- Sits between a ball bearing and a thrust bearing on a 35 mm spindle, and passes thrust from one to the other.
- On one side: a sealed ball bearing, 35 × 55 × 10 mm. Its inner ring is 41.4 mm across on the outside. The seal and the standing outer ring lie beyond that.
- On the other side: the turning washer of the thrust bearing, with a 35 mm bore and 52 mm outside.
- The thrust is up to 3,300 N.
- It turns with the spindle at 27 rpm.
- Space along the spindle is short.
- 240 a year are needed.

Without a spacer the 52 mm washer would rub on the ball bearing's seal and outer ring, which stand still. The shim must therefore touch the inner ring only.

Its outside is 41 mm, just inside the ring's 41.4 mm. Its bore is 35.3 mm, so it slips over the spindle. The face that is left has π / 4 × (41² − 35.3²) = 342 mm², and 3,300 N presses on it with 10 MPa on average.

The pressure is not even. The thrust bearing's balls run on a circle of about 43.5 mm, 1.25 mm outside the shim's edge, so the washer leans on the shim's outer rim. Bearing tables ask for a shoulder of 45 mm under this washer, and the inner ring has no room for one. The load is small enough to allow it: 3,300 N is under 7% of the thrust bearing's static rating of about 50 kN, and even on a rim only 0.5 mm wide it makes 3,300 / (π × 40.5 × 0.5) = 52 MPa, which C45 bears easily.

With so little stress, thickness is a matter of clearance. Two millimetres keeps the washer off the seal and costs little length.

What counts is that both faces are flat and parallel. Cold-rolled C45 strip has that as delivered, so the ring is cut from it by laser, and the faces need no machining. The laser's burr must come off both edges, or the ring would sit on it and not on its faces. It is oiled, not painted, because a coat would upset the stack.

The model, in CadQuery:

```python
"""Bearing shim. Carries the thrust bearing's shaft washer on the radial bearing's inner ring, clear of its seal and outer ring."""

import cadquery as cq

SHIM_T = 2


def pipe(d, wall, length):
    return cq.Workplane("XY").circle(d / 2).circle(d / 2 - wall).extrude(length)


result = pipe(41, 2.85, SHIM_T)
```
